On the right of a racing quadcopter's nose, this piece holds one side of a 6 g camera that the pilot tilts by hand through 45 degrees and that must survive crashes. It mounts on a round post, 5 mm in diameter, standing 24 mm high between two plates. Measured from the post's axis and the lower plate, the camera's side face, a boss of 5 by 4 mm on a body that lies 1.5 mm further in, is 3 mm inboard and its M2 screw 6.3 mm aft and 12.3 mm up; a larger camera has two M2 screws 6.2 mm apart, one at 8.2 mm aft and 9 mm up, about which the other swings above it. A propeller passes 6.1 mm outboard of the axis. We need 2,000 a year.

Crashes call for something that gives and springs back, so the bracket is moulded in TPU. A rigid arm would pass the blow to the camera.

A sleeve 12.5 mm high grips the post. Its bore is 4.8 mm, so the 5 mm post stretches it by about 4% and no screw is needed. The wall is 1.3 mm, which puts the outside 3.7 mm from the axis and leaves 2.4 mm to the propeller. The lower mouth has a 0.4 mm lead-in, as the bracket is pushed down from above.

A 2 mm cheek runs 14.7 mm aft, with its inner face at the camera's side. One 2.2 mm hole takes the pivot screw, which also clamps the tilt by friction. The second hole and a curved slot of 6.2 mm radius serve the larger camera; the slot's 48 degrees cover the 45 asked for. A 0.75 mm fillet blends cheek and sleeve on the outboard side.

CAD program (CadQuery, mm):

```python
"""Right camera bracket.

The origin is on the post's axis at the bracket's lower edge, 5 mm above the lower plate; x points aft, y outboard, z up.
The constants for places count from the quadcopter's centre and from the ground, 5.2 mm below the lower plate's top face.
"""

import math

import cadquery as cq

POST_X = 50
POST_Y = 12.5
POST_D = 5
M2_CLEAR = 2.2
PIVOT_X = -43.7
PIVOT_Z = 17.5
CAMERA_BAY = 19  # the micro camera standard
SLEEVE_D, SLEEVE_BLEND = 7.4, 0.75
SLEEVE_GRIP = 0.2
SOFT_LEAD = 0.4  # lead-in at the mouth of each soft seat
BRACKET_Z, BRACKET_H, BRACKET_T, BRACKET_END, BRACKET_R = 10.2, 12.5, 2, -35.3, 3.2
SECOND_HOLE, ARC_R, ARC_FROM, ARC_SWEEP = (-41.8, 14.2), 6.2, 42, 48


def soft_seat(d, height):
    """The room in a soft sleeve, with a lead-in at its lower mouth."""
    return (
        cq.Workplane("XZ")
        .polyline([(0, 0), (d / 2 + SOFT_LEAD, 0), (d / 2, SOFT_LEAD), (d / 2, height), (0, height)])
        .close()
        .revolve(360, (0, 0, 0), (0, 1, 0))
    )


def polar(centre, radius, angle):
    """The point at a radius and an angle in degrees from a centre."""
    a = math.radians(angle)
    return (centre[0] + radius * math.cos(a), centre[1] + radius * math.sin(a))


face = CAMERA_BAY / 2 - POST_Y
length = BRACKET_END + POST_X
second = (SECOND_HOLE[0] + POST_X, SECOND_HOLE[1] - BRACKET_Z)
cheek = cq.Workplane("XZ", origin=(0, face + BRACKET_T, 0))
bore = soft_seat(POST_D - SLEEVE_GRIP, BRACKET_H)

plate = (
    cheek.rect(length, BRACKET_H, centered=False)
    .extrude(BRACKET_T)
    .edges("|Y and >X")
    .fillet(BRACKET_R)
)
holes = (
    cheek.pushPoints([(PIVOT_X + POST_X, PIVOT_Z - BRACKET_Z), second])
    .circle(M2_CLEAR / 2)
    .extrude(BRACKET_T)
)

arc_mid, arc_to = ARC_FROM + ARC_SWEEP / 2, ARC_FROM + ARC_SWEEP
inner, outer = ARC_R - M2_CLEAR / 2, ARC_R + M2_CLEAR / 2
slot = (
    cheek.moveTo(*polar(second, outer, ARC_FROM))
    .threePointArc(polar(second, outer, arc_mid), polar(second, outer, arc_to))
    .threePointArc(
        polar(polar(second, ARC_R, arc_to), M2_CLEAR / 2, arc_to + 90),
        polar(second, inner, arc_to),
    )
    .threePointArc(polar(second, inner, arc_mid), polar(second, inner, ARC_FROM))
    .threePointArc(
        polar(polar(second, ARC_R, ARC_FROM), M2_CLEAR / 2, ARC_FROM - 90),
        polar(second, outer, ARC_FROM),
    )
    .close()
    .extrude(BRACKET_T)
)

sleeve = cq.Workplane("XY").circle(SLEEVE_D / 2).extrude(BRACKET_H)
result = (
    plate.cut(holes)
    .cut(slot)
    .union(sleeve)
    .edges("|Z")
    .edges(
        cq.selectors.BoxSelector(
            (0.01, face + BRACKET_T - 0.01, 0),
            (SLEEVE_D / 2, face + BRACKET_T + 0.01, BRACKET_H),
        )
    )
    .fillet(SLEEVE_BLEND)
    .cut(bore)
)
```
